- Insulates one end of a stator tooth and shapes the coil wound over it. The same part serves both ends of twelve teeth: 240,000 a year.
- Datum: the tooth's end face; radii from the motor's axis.
- Tooth: 3.9 mm wide from radius 13.8 to 24.3 mm, with 1 mm holes at 14.6 and 25.5 mm.
- Slot liners of 0.2 mm film wrap the tooth's flanks and run 2 mm past its end. Their ends must be covered.
- Coil: 58 turns of 0.574 mm wire, building up 1.35 mm at the inner end and 3.5 mm at the outer.
- At the tooth's rear end only: two 0.8 mm terminal pins at radius 25 mm, 2.4 mm either side of the middle, from 2 to 8.5 mm high. The wire's ends are wrapped 1.4 mm high round them and soldered.
- At that end a circuit board lies at 7 mm.
- Rotor side: stay outside radius 12.9 mm. Frame side: inside 26.5 mm.
- Mains voltage, about 110 °C, later cast in resin.

At 240,000 a year this is a moulding. Glass-filled PBT of grade V0 stands the heat and keeps thin walls stiff while the wire pulls.

Two 1.04 mm pegs press into the 1 mm holes and hold the part through winding. Up to 2.1 mm high it repeats the tooth's outline, so the liners wrap it as they wrap the steel. Above that it widens by a film's thickness on each side, and this ledge covers the liners' ends. The mould parts there.

The wire turns over a crown 3 mm high with 0.8 mm corners. The inner wall is 5 mm high and the outer one 7 mm, which leaves 2 and 4 mm for coils of 1.35 and 3.5 mm. The outer wall also carries the board.

Each pin presses into a hole 3 mm deep. A notch above it, from 5 to 7 mm, leaves room for the wrapped and soldered wire under the board.

Towards the coil that room is tight. The notch cuts right through the wall, and the coil behind it stands 6.5 mm high. Wrapped, a pin is 0.8 + 2 x 0.574 = 1.95 mm across. At the brief's 25 mm it would reach in to 24.03 mm, 0.07 mm past the wall's face at 24.1 mm. The soldered joint would then touch the coil's outer turns, and the heat could strip their enamel and short them. The pins' holes therefore stand at 25.4 mm. That leaves 0.33 mm to the coil for resin, 0.5 mm of plastic outside each pin, and the wrapped wire just inside 26.5 mm.

This departs from the brief's place for the pins by 0.4 mm, and they won't enter a board drilled for 25 mm. The board's designer is asked to move its holes for the pins out to 25.4 mm as well.

CAD program (CadQuery, mm):

```python
"""End insulator."""

import math
import cadquery as cq

MOULD_DRAFT = 1
TOOTH_W = 3.9
SHOE_X = 13.8
YOKE_X = 24.3
LINER_T = 0.2
LINER_LAP = 2
PEG_XS, PEG_D, PEG_L, PEG_OVER = (14.6, 25.5), 1, 2, 0.04
LEDGE_H, CROWN_T, CROWN_R = LINER_LAP + 0.1, 0.9, 0.8  # the liner's end lies under the ledge
INNER_WALL_X, INNER_WALL_W, INNER_WALL_H = 13, 6.4, 5
OUTER_WALL_R, OUTER_WALL_W, BOBBIN_H = 26.4, 11.6, 7
COIL_CORE_W = TOOTH_W + 2 * LINER_T
PIN_AT = (25.4, 2.4)  # keeps the wrapped wire 0.33 off the coil; the board's holes must move out to match
PIN_D = 0.8
PIN_FLOOR = 2
PIN_OVER = 0.005  # the pin's knurled foot cuts its own way
PIN_NOTCH_W = 2.6
PIN_NOTCH_Z = 5
PINS = [(PIN_AT[0], side * PIN_AT[1]) for side in (1, -1)]


def bobbin_walls(inset, z):
    """The end insulator's inner and outer wall, standing in from the slot's faces."""
    inner = cq.Workplane(origin=(INNER_WALL_X, 0, z)).rect(
        SHOE_X + inset - INNER_WALL_X, INNER_WALL_W, centered=(False, True)
    )
    half_w = OUTER_WALL_W / 2
    corner_x = math.sqrt(OUTER_WALL_R**2 - half_w**2)
    outer = (
        cq.Workplane(origin=(0, 0, z))
        .moveTo(YOKE_X - inset, -half_w)
        .lineTo(corner_x, -half_w)
        .threePointArc((OUTER_WALL_R, 0), (corner_x, half_w))
        .lineTo(YOKE_X - inset, half_w)
        .close()
    )
    return inner, outer


def make_end_insulator():
    """Pressed by two pegs on the end of a tooth that lies along x. Up to its ledge it carries on the tooth's outline, under the liners."""
    bobbin = cq.Workplane(origin=(SHOE_X, 0, 0)).box(
        YOKE_X - SHOE_X, TOOTH_W, LEDGE_H, centered=(False, True, False)
    )
    for wall in bobbin_walls(0, 0):
        bobbin = bobbin.union(wall.extrude(LEDGE_H))
    for wall, height in zip(bobbin_walls(LINER_T, LEDGE_H), (INNER_WALL_H, BOBBIN_H)):
        bobbin = bobbin.union(wall.extrude(height - LEDGE_H, taper=MOULD_DRAFT / 2 + 0.1))

    crown = (
        cq.Workplane(origin=(SHOE_X, 0, LEDGE_H))
        .box(YOKE_X - SHOE_X, COIL_CORE_W, CROWN_T, centered=(False, True, False))
        .edges("|X and >Z")
        .fillet(CROWN_R)
    )
    bobbin = bobbin.union(crown)

    pins = cq.Workplane(origin=(0, 0, PIN_NOTCH_Z)).pushPoints(PINS)
    notches = pins.rect(2 * PIN_NOTCH_W, PIN_NOTCH_W).extrude(BOBBIN_H)
    bobbin = bobbin.cut(notches)
    holes = (
        cq.Workplane(origin=(0, 0, PIN_NOTCH_Z))
        .pushPoints(PINS)
        .circle((PIN_D - PIN_OVER) / 2)
        .extrude(PIN_FLOOR - PIN_NOTCH_Z)
    )
    bobbin = bobbin.cut(holes)

    pegs = (
        cq.Workplane()
        .pushPoints([(x, 0) for x in PEG_XS])
        .circle((PEG_D + PEG_OVER) / 2)
        .extrude(-PEG_L)
    )
    return bobbin.union(pegs).faces("<Z").edges().chamfer(0.2)


result = make_end_insulator()
```
